- Sits on the end of a shackle bolt that drops 30 mm when a crane sling goes slack. It carries a steel flag down past a proximity switch, and keeps the bolt's nut from unscrewing.
- Datum: the shackle's middle, measured along the bolt.
- The bolt's M24 thread ends at 68 mm. Its nut's outer face is at 53 mm. A 6.3 mm cross hole lies at 60.5 mm.
- The flag, 30 mm wide and 6 mm thick, is welded underneath, with its middle at 70 mm, in line with the switch.
- A slotted spring pin, 6 × 40 mm, is available for the cross hole.
- A wall stands 46 mm from the bolt's axis.
- A fixed roof over the switch has a slot 7 mm wide, in which the flag runs up and down.
- Load: the flag's weight, and jolts when the sling drops.
- Dust and splashes; 30 a year.

The flag's middle lies beyond the bolt's end, so the part must reach past it. A plain sleeve does that: it starts at the nut's face and is 34 mm long, from 53 to 87 mm. The flag covers 55 to 85 mm, which leaves 2 mm at each end. The chamfer takes 1 mm of that, and the rest is too narrow for a weld, so the flag is welded along its two 30 mm sides only.

It is turned from mild steel bar, which welds well to the flag, and is zinc plated afterwards. The bore is 24.5 mm and slides over the M24 thread. The outside is 48 mm, so the 40 mm spring pin lies wholly within it and can't catch on anything, and 22 mm remain to the wall.

A 6 mm hole goes right across, 7.5 mm from the nut's end, in line with the bolt's own. The pin grips in the collar and passes through the bolt, so one pin ties the flag to the bolt and blocks the nut. The bolt itself can turn in the shackle; it is the roof's slot that keeps the flag upright. Bore and outside have 1 mm chamfers at both ends.

The model, in build123d:

```python
"""Sensor collar. z = 0 is its end at the nut, 53 mm from the shackle's middle, and z points away from the nut; -y is down, where the flag is welded."""

from build123d import *

UP = (Align.CENTER, Align.CENTER, Align.MIN)
BOLT_GRIP = 41
BOLT_NUT_H = 12
BOLT_CROSS_AT = 60.5
COLLAR_D, COLLAR_L, COLLAR_BORE, COLLAR_CHAMFER = 48, 34, 24.5, 1
SPRING_PIN_D = 6
COLLAR_AT = BOLT_GRIP + BOLT_NUT_H

with BuildPart() as collar:
    Cylinder(COLLAR_D / 2, COLLAR_L, align=UP)
    Hole(COLLAR_BORE / 2)
    chamfer(collar.edges().filter_by(GeomType.CIRCLE), COLLAR_CHAMFER)
    with Locations(Plane.YZ * Pos(0, BOLT_CROSS_AT - COLLAR_AT)):  # in line with the bolt's cross hole
        Hole(SPRING_PIN_D / 2)

result = collar.part
```
